Behind the nose of a small floating drone, one part holds the camera, the radio receiver and the video transmitter. Measure from the craft's centre at the level of the post tops (z = 0); the front is -y.

- Two posts at y = ±18.0, taking 1.2 mm screws with 2.4 mm heads. Round each 2.4 mm post sits a damper, 4.2 mm across and 0.4 mm taller than the post, which the part must press down to the post's top.
- A circuit board floats on dampers below z = 0, and its parts must not be touched. Its plugs leave x = ±8.5 free, and their wires come in from both sides at y = 6 to 9.5.
- Camera, 1.45 g: front glass at y = -11.5, z = 10.5, looking 20° up. Its 8.5 mm square holder runs from 5.5 to 10 mm behind the glass, then an 11 x 10 x 1 board with 6 x 6 mm of parts on its back.
- Receiver, 0.5 g, 10 x 10 mm, on a 0.5 mm pad centred at y = 7.5.
- Transmitter, 0.9 g, 13 x 14 mm, underside centred at y = 9.4, z = 6.1, sloping 20° down to the rear. It runs hot and needs air on both faces.
- Silicone glue holds the camera and the transmitter; the receiver's pad sticks on both faces.
- Landings reach 800 m/s²; water must drain.
- 2,000 a year.

Two posts and three devices in line suggest a narrow bridge. It is moulded in polycarbonate, which is stiff and stands the transmitter's warmth.

The 1.1 mm plate spans the posts and stands on eyes 0.4 mm high, clear of the floating board. Two upright ribs at x = ±3.8 form the cradle. Their notch carries the holder's underside at 20°, backs the sensor board up to the lens axis and leaves the parts behind it free. A 5.4 x 10 mm window between the ribs drains the cradle.

The receiver lies flat on the plate, between four legs at x = ±5.9. Their sloping tops carry the transmitter above it, touching only its edges, so air passes over both faces. Lips on the rear legs stop it sliding down.

At 800 m/s² the devices weigh 2.3 N together. That bends the plate to about 12 MPa beside the window under the sensor board, where the notch leaves only 0.35 mm of the ribs, far below what polycarbonate bears.

CAD program (build123d, mm):

```python
"""Camera mount. The solid's z = 0 is at the post tops; LENS_Z, TRANSMITTER_Z and CANOPY_Z (the post tops) count from 21.1 mm below them."""

import math
from build123d import *

LIP_Z = 17.6
POST_PITCH = 25.5  # whoop board pattern, turned 45 degrees
POST_R = POST_PITCH / math.sqrt(2)
POST_HEIGHT = 3.5
CANOPY_Z = LIP_Z + POST_HEIGHT
EAR_HOLE = 1.3
LENS_Y, LENS_Z, CAMERA_TILT = -11.5, 31.6, 20
HOLDER_AT = 5.5
HOLDER_SIDE = 8.5
SENSOR_AT = 10
SENSOR_SIZE = (11, 10, 1)
MOUNT_THICK, MOUNT_HALF, MOUNT_FRONT, EYE_R = 1.1, 4.6, -9.5, 1.7
MOUNT_LIFT = 0.4  # the plate stands on its eyes, clear of the floating board's parts
MOUNT_TOP = MOUNT_LIFT + MOUNT_THICK
WINDOW_Y, WINDOW_SIZE = -3.2, (5.4, 10, 1)  # drains the cradle
CRADLE_X, CRADLE_DRAFT = 3.8, 0.08
TRANSMITTER_SIZE = (13, 14, 1.8)
TRANSMITTER_Y, TRANSMITTER_Z, TRANSMITTER_TILT = 9.4, 27.2, 20  # it lies on four legs, with air on both faces
LEG_X, LEG_LENGTH, LEG_YS, LEG_LIP = 5.9, 2.4, (3.8, 12), 0.7
ON_BASE = (Align.CENTER, Align.CENTER, Align.MIN)
CAMERA_PLACE = Location((0, LENS_Y, LENS_Z), (90 - CAMERA_TILT, 0, 0))
TRANSMITTER_PLACE = Location((0, TRANSMITTER_Y, TRANSMITTER_Z), (-TRANSMITTER_TILT, 0, 0))


def on_camera(back, up, x=0):
    """The point that lies back from the front glass and up from the camera's axis."""
    return (CAMERA_PLACE * Location((x, up, -back))).position


def on_transmitter(x, y, z):
    return (TRANSMITTER_PLACE * Location((x, y, z))).position


def mount_legs():
    """Four legs with sloping tops; a lip on each rear one stops the transmitter."""
    under = lambda y: TRANSMITTER_Z - CANOPY_Z - (y - TRANSMITTER_Y) * math.tan(math.radians(TRANSMITTER_TILT))
    lip = on_transmitter(0, TRANSMITTER_SIZE[1] / 2 + 0.1, LEG_LIP) - Vector(0, 0, CANOPY_Z)
    front, rear = LEG_YS
    with BuildPart() as legs:
        with BuildSketch(Plane.YZ):
            y0, y1 = front - LEG_LENGTH / 2, front + LEG_LENGTH / 2
            Polygon((y0, MOUNT_TOP), (y1, MOUNT_TOP), (y1 - CRADLE_DRAFT, under(y1 - CRADLE_DRAFT)), (y0 + CRADLE_DRAFT, under(y0 + CRADLE_DRAFT)), align=None)
            Polygon((rear, MOUNT_TOP), (lip.Y + MOUNT_THICK + CRADLE_DRAFT, MOUNT_TOP), (lip.Y + MOUNT_THICK, lip.Z), (lip.Y, lip.Z), (lip.Y - CRADLE_DRAFT, under(lip.Y - CRADLE_DRAFT)),
                    (rear + CRADLE_DRAFT, under(rear + CRADLE_DRAFT)), align=None)
        extrude(amount=2 * LEG_X, both=True)
        with BuildSketch(Plane.XZ):
            for x in (-LEG_X, LEG_X):
                half = MOUNT_THICK / 2
                Polygon((x - half - CRADLE_DRAFT, MOUNT_TOP), (x + half + CRADLE_DRAFT, MOUNT_TOP), (x + half, under(0)), (x - half, under(0)), align=None)
        extrude(amount=POST_R, both=True, mode=Mode.INTERSECT)
    return legs.part


legs = mount_legs()
wide, end = LEG_X + MOUNT_THICK / 2 + 2 * CRADLE_DRAFT, legs.bounding_box().max.Y + CRADLE_DRAFT
rest, sensor_edge, sensor_back = -HOLDER_SIDE / 2, -SENSOR_SIZE[1] / 2 - 0.2, SENSOR_AT + SENSOR_SIZE[2]
notch = [on_camera(*p) for p in ((HOLDER_AT, rest), (SENSOR_AT - 0.9, rest), (SENSOR_AT - 0.3, sensor_edge), (sensor_back, sensor_edge), (sensor_back, 0))]
notch = [(p.Y, p.Z - CANOPY_Z) for p in notch]
top_y, top_z = notch[-1]
with BuildPart() as cradle:
    with BuildSketch(Plane.YZ):
        Polygon((MOUNT_FRONT + 0.5, MOUNT_TOP), (top_y + 2 * MOUNT_THICK, MOUNT_TOP), (top_y + MOUNT_THICK, top_z), *notch[::-1], align=None)
    extrude(amount=MOUNT_HALF, both=True)
    with BuildSketch(Plane.XZ):
        for x in (-CRADLE_X, CRADLE_X):
            half = MOUNT_THICK / 2
            Polygon((x - half - CRADLE_DRAFT, 0), (x + half + CRADLE_DRAFT, 0), (x + half, top_z), (x - half, top_z), align=None)
    extrude(amount=POST_R, both=True, mode=Mode.INTERSECT)
with BuildPart() as mount:
    with BuildSketch(Plane.XY.offset(MOUNT_LIFT)):
        SlotCenterToCenter(2 * POST_R, 2 * EYE_R, rotation=90)
        neck, waist = POST_R - EYE_R, LEG_YS[0] - LEG_LENGTH
        side = [(EYE_R, -neck), (MOUNT_HALF, MOUNT_FRONT), (MOUNT_HALF, waist - 2), (wide, waist), (wide, end)]
        Polygon(*side, *[(-x, y) for x, y in side[::-1]], align=None)
        with Locations((0, WINDOW_Y)):
            RectangleRounded(*WINDOW_SIZE, mode=Mode.SUBTRACT)
    extrude(amount=MOUNT_THICK)
    add(cradle.part)
    add(legs)
    with PolarLocations(POST_R, 2, 90):
        Cylinder(EYE_R, MOUNT_LIFT, align=ON_BASE)
    with Locations((0, 0, MOUNT_TOP)), PolarLocations(POST_R, 2, 90):
        Hole(EAR_HOLE / 2, MOUNT_TOP)

result = mount.part
```
